- Fixed half of a drone arm's fold joint. Datum: the parting face (x = 0, outward positive) on the arm's axis.
- Arm root: a 39.4 mm spigot from x = −54 to −16, with a 4 mm rivet from the side at x = −35.
- Moving half: meets the face; swings 112.5° toward +y about a vertical pin at y = 17. Its tongue is 9 mm thick with an 8 mm radius end. Opposite is a tooth 13.4 mm high and 4 mm long.
- Pin: 8 mm head below, 6 mm shank, M4 end above. Washers and springs bring the tongue's stack to 13 mm.
- Locking collar: M52 x 2 internal thread, at x = −21 to −11.5 when locked; slides off outward.
- A 17 mm cable bundle passes through.
- Load: 95 N m bending when locked, 27 N m on the pivot when unlocked.
- 3,600 a year, outdoors.

Most of this part is round, so it is turned from 7075-T6 bar, then milled for the fork and slot. The alloy is chosen for the thread and the thin lugs.

The M52 x 2 thread is 8 mm long, so four turns free the collar. Behind it the sleeve is 44 mm over a 39.5 mm socket. If it alone carried the 100 N m at x = −21, it would see 34 MPa.

The fork is 14 mm wide and holds the pin in both lugs, because the pivot alone carries the unlocked arm. The lower lug is bored 8 mm for the head; the upper has a 6 mm seat and an M4 thread. A 13.5 mm slot takes the tooth with 0.1 mm of play, against torsion.

The cable way is 36 mm with a flat beside the pin. A saw slit and an M3 pinch screw at the sleeve's end close the 0.1 mm of play on the spigot.

The model, in OpenSCAD:

```openscad
// Inner hinge.

$fn = 96;
eps = 0.01;

CLEAR_M3 = 3.4;
ROOT_SEAT = 39.5;
INNER_L = 54;
WEB = 16;
SLEEVE_D = 44;
BARREL_D = 49.4;
LEAD = 0.5;
SLEEVE_EAR_R = 30;
SLEEVE_EAR_L = 9;
SLEEVE_EAR_W = 12;
SLEEVE_EAR_ROUND = 3;
SLEEVE_PINCH_Z = -26.5;
SLEEVE_SLIT = 32;    // how far the saw runs in
SLEEVE_SAW_Z = -44;  // the height of its centre
WAY_D = 36;          // for the leads and the hose
WAY_Y = 9;
WAY_ROUND = 5;
LOCK_D = 52;
LOCK_FROM = -21;
LOCK_TO = -13;
PIN_Y = 17;
PIN_D = 6;
PIN_SEAT = 3.5;
KNUCKLE_R = 8;
PIN_HEAD_D = 8;
PIN_THREAD_D = 4;
PIN_MOUTH_D = 10;
PIN_MOUTH_Z = -13;
PIN_MOUTH_ANGLE = 118;
FORK_W = 14;
RELIEF_Y = 8.5;
RELIEF_DEPTH = 11.5;
SLOT_W = 13.5;
TOOTH_L = 4;
COLLAR_D = 56;
ROOT_RIVET_X = -35;
ROOT_RIVET_D = 4;
SLIT_W = 2;
SAW_D = 63;
big = 2 * COLLAR_D;

// Turns a half section, given as (x, r), about the x axis.
module turned(points) {
    rotate([0, 90, 0])
        rotate_extrude()
            polygon([for (p = points) [p[1], p[0]]]);
}

// Outside from the thread to the knuckle.
module barrel() {
    b = BARREL_D / 2;
    t = LOCK_D / 2;
    turned([
        [LOCK_FROM, 0],
        [LOCK_FROM, b],
        [LOCK_FROM + t - b, t],
        [LOCK_TO - t + b, t],
        [LOCK_TO, b],
        [KNUCKLE_R + eps, b],
        [KNUCKLE_R + eps, 0]
    ]);
}

module cable_way() {
    offset(r = WAY_ROUND) offset(delta = -WAY_ROUND)
        intersection() {
            circle(d = WAY_D);
            translate([WAY_Y - big, -big / 2]) square(big);
        }
}

// The pinch ear of the inner sleeve, seen along the arm.
module sleeve_ear() {
    r = SLEEVE_EAR_ROUND + 0.1;
    x = SLEEVE_EAR_W / 2 + r;
    y = -sqrt(pow(SLEEVE_D / 2 + r, 2) - x * x);
    intersection() {
        translate([-SLEEVE_EAR_W / 2, -2 * SLEEVE_EAR_R])
            square([SLEEVE_EAR_W, 2 * SLEEVE_EAR_R]);
        circle(SLEEVE_EAR_R);
    }
    // rounded roots, tangent to the sleeve and to the ear
    difference() {
        polygon([[0, 0], [-x, y], [x, y]]);
        for (side = [-1, 1])
            translate([side * x, y]) circle(r);
    }
}

// The socket, and the cable way behind it.
module hinge_room() {
    seat = ROOT_SEAT / 2;
    turned([
        [-INNER_L - eps, 0],
        [-INNER_L - eps, seat + LEAD + eps],
        [LEAD - INNER_L, seat],
        [-WEB, seat],
        [-WEB, 0]
    ]);
    translate([-WEB - eps, 0, 0])
        rotate([90, 0, 90])
            linear_extrude(2 * WEB + eps) cable_way();
}

// Leaves only the round knuckle in front of the pin's axis.
module knuckle_cut() {
    translate([0, 0, -big])
        linear_extrude(2 * big)
            difference() {
                translate([0, -big / 2]) square([2 * KNUCKLE_R, big]);
                translate([0, PIN_Y]) circle(KNUCKLE_R);
            }
}

module pin_hole() {
    translate([0, PIN_Y, 0]) {
        translate([0, 0, -big]) cylinder(d = PIN_HEAD_D, h = big);
        translate([0, 0, FORK_W / 2 - eps]) cylinder(d = PIN_D, h = PIN_SEAT + eps);
        cylinder(d = PIN_THREAD_D, h = big);  // M4
        // countersunk mouth
        translate([0, 0, PIN_MOUTH_Z])
            rotate_extrude()
                polygon([
                    [0, -FORK_W],
                    [PIN_MOUTH_D / 2, -FORK_W],
                    [PIN_MOUTH_D / 2, 0],
                    [0, PIN_MOUTH_D / 2 / tan(PIN_MOUTH_ANGLE / 2)]
                ]);
    }
}

module saw_slit() {
    rotate([90, 0, 0])
        linear_extrude(SLIT_W, center = true)
            translate([SLEEVE_SLIT - INNER_L - SAW_D, SLEEVE_SAW_Z])
                hull()
                    for (side = [-1, 1])
                        translate([side * SAW_D / 2, 0]) circle(d = SAW_D, $fn = 192);
}

module pinch_hole() {
    translate([SLEEVE_EAR_L / 2 - INNER_L, 0, SLEEVE_PINCH_Z]) {
        rotate([-90, 0, 0]) cylinder(d = CLEAR_M3, h = SLEEVE_EAR_W);
        rotate([90, 0, 0]) cylinder(r = 1.5, h = SLEEVE_EAR_W);  // M3
    }
}

difference() {
    union() {
        translate([-INNER_L, 0, 0]) {
            rotate([90, 0, 90]) linear_extrude(SLEEVE_EAR_L) sleeve_ear();
            rotate([0, 90, 0]) cylinder(d = SLEEVE_D, h = INNER_L + LOCK_FROM + eps);
        }
        barrel();
    }
    hinge_room();
    knuckle_cut();
    translate([-RELIEF_DEPTH, RELIEF_Y, -FORK_W / 2]) cube([big, big, FORK_W]);
    translate([-TOOTH_L - LEAD, -big, -SLOT_W / 2]) cube([big, big, SLOT_W]);
    pin_hole();
    saw_slit();
    pinch_hole();
    translate([ROOT_RIVET_X, 0, 0])
        rotate([-90, 0, 0]) cylinder(r = ROOT_RIVET_D / 2 + 0.05, h = SLEEVE_D);
}
```
